- Cuts grass on a robotic mower; three swing freely on each of two discs.
- Datum: the disc's axis. The pivot is a shouldered screw at radius 57, with a shoulder 6.6 across and 1.25 long under a head 10 across.
- The disc's edge has a radius of 71. The blade must cut at least 10 outside it, and fold back to about that edge when it hits something hard.
- A second disc with the same blades turns 175 away at the same height. The two must never touch.
- 3000 rpm, in either direction.
- Wet grass, sap, grit; the owner replaces blades with a hex key.
- 240,000 a year, plus spares.

The neighbour limits the tips to a radius of 87 mm, and the disc asks for 81 mm or more. A blade that reaches 27 mm from its pivot puts its corners at 84.5 mm, or at 85.5 mm when it swings by 18°, and so leaves about 4 mm between the two discs' blades. Folded back by 90°, its corner lies at 71 mm, level with the disc's edge.

It is blanked from 0.6 mm stainless 420, which can be hardened to hold an edge and resists sap. The plain rectangle, 36 × 18 mm, suits a fast press and wastes little strip. Both long edges are ground at 20°, so it cuts in either direction.

The 7 mm hole has 0.4 mm of play on the shoulder, and the thickness leaves 0.65 mm under the head, so grit doesn't stop the swing. At 3000 rpm the 2.6 g blade pulls with about 17 N, only 4 MPa on the hole's edge.

The part in CadQuery (millimetres):

```python
"""Blade. Its pivot is the origin; both long edges are ground."""

import math
import cadquery as cq

BLADE_L = 36
BLADE_W = 18
BLADE_T = 0.6
BLADE_HOLE, BLADE_BEVEL = 7, 20
SIDES = (1, -1)

blade = (
    cq.Workplane("XY")
    .moveTo((BLADE_L - BLADE_W) / 2, 0)
    .rect(BLADE_L, BLADE_W)
    .extrude(BLADE_T)
    .edges("|Z")
    .fillet(0.5)
    .faces(">Z")
    .workplane(origin=(0, 0, 0))
    .hole(BLADE_HOLE)
)

run = 1 / math.tan(math.radians(BLADE_BEVEL))
for s in SIDES:
    bevel = (
        cq.Workplane("YZ")
        .polyline([(s * BLADE_W / 2, 0.05), (s * BLADE_W / 2, 1.05), (s * (BLADE_W / 2 - run), 1.05)])
        .close()
        .extrude(BLADE_L, both=True)
    )
    blade = blade.cut(bevel)

result = blade
```
